Design the tread for a robot vacuum's drive wheel, 400,000 a year. The nylon hub's rim is 18 mm wide and 60.6 mm in diameter at its edges, rising to 60.8 near the middle, where a bead 2 mm wide stands 1.1 mm high. The axle is 35 mm above the floor, and a gear case stands 1 mm from the hub's outer edge. Each wheel carries up to 18 N and drives with up to 0.56 N m. It runs indoors on hard floors and short carpet, and has to pull itself over sills 8 mm high.

Climbing depends on grip at the sill's edge, so the tread needs blocks that can catch it. I mould TPU straight over the hub, which saves fitting a ring by hand. The hub's bead locks it sideways. Torque asks little of the joint: 0.56/(2π × 0.0304² × 0.018) is about 5 kPa of shear.

The tyre is 70 mm across and as wide as the rim, so it stays off the gear case. Its 20 grooves run straight across, 3.8 mm wide at the edges, 3.5 in the middle and 1.65 deep, at a pitch of 11 mm.

On hard floors the wheel dips only 0.04 mm over each gap. The gate is on a block. Under the grooves about 2.9 mm of TPU remains, and 1.8 over the hub's bead. The outside falls by 0.15 mm toward each edge, which lets the mould part in the middle.

A rib round the middle or two staggered rows of blocks would roll more quietly, but either holds a straight sill's edge out of every groove. The wheel is then left with friction, and an 8 mm sill asks for a coefficient of √(35² − 27²)/27 = 0.82, which TPU on a smooth or dusty sill can't be counted on to give. With the grooves in line, the edge drops into one, and the block above it stands on the sill's top. That block is √(35² − 27²) = 22.3 mm ahead of the axle, so lifting 18 N takes 18 × 0.0223 = 0.40 N m of the 0.56 that the wheel has.

The model, in CadQuery:

```python
"""Tyre, about the axle. z points outboard from the gear case's face, so the tyre lies from z = -19 to -1."""

import cadquery as cq

WHEEL_R, WHEEL_W, WHEEL_X, RIM_R, LUGS = 35, 18, 112.5, 30.5, 20
CASE_X = 122.5
WHEEL_MID = WHEEL_X - CASE_X


def make_tyre():
    z0, z1 = WHEEL_MID - WHEEL_W / 2, WHEEL_MID + WHEEL_W / 2
    tyre = (
        cq.Workplane("XZ")
        .polyline([(RIM_R - 0.2, z0), (WHEEL_R - 0.15, z0), (WHEEL_R, WHEEL_MID), (WHEEL_R - 0.15, z1), (RIM_R - 0.2, z1),
                   (RIM_R - 0.1, WHEEL_MID + 1), (RIM_R + 1, WHEEL_MID + 1), (RIM_R + 1, WHEEL_MID - 1), (RIM_R - 0.1, WHEEL_MID - 1)])
        .close()
        .revolve(360, (0, 0, 0), (0, 1, 0))
        .faces("<Z or >Z")
        .edges(cq.selectors.RadiusNthSelector(-1))
        .fillet(1)
    )
    # right across the tread: from each edge to just past the middle, where the mould parts
    grooves = (
        cq.Workplane("XY", origin=(0, 0, z0))
        .polarArray(WHEEL_R + 0.1, 0, 360, LUGS)
        .rect(3.8, 3.8)
        .extrude(WHEEL_W / 2 + 1, taper=1)
    )
    return tyre.cut(grooves).cut(grooves.mirror("XY", (0, 0, WHEEL_MID)))


result = make_tyre()
```
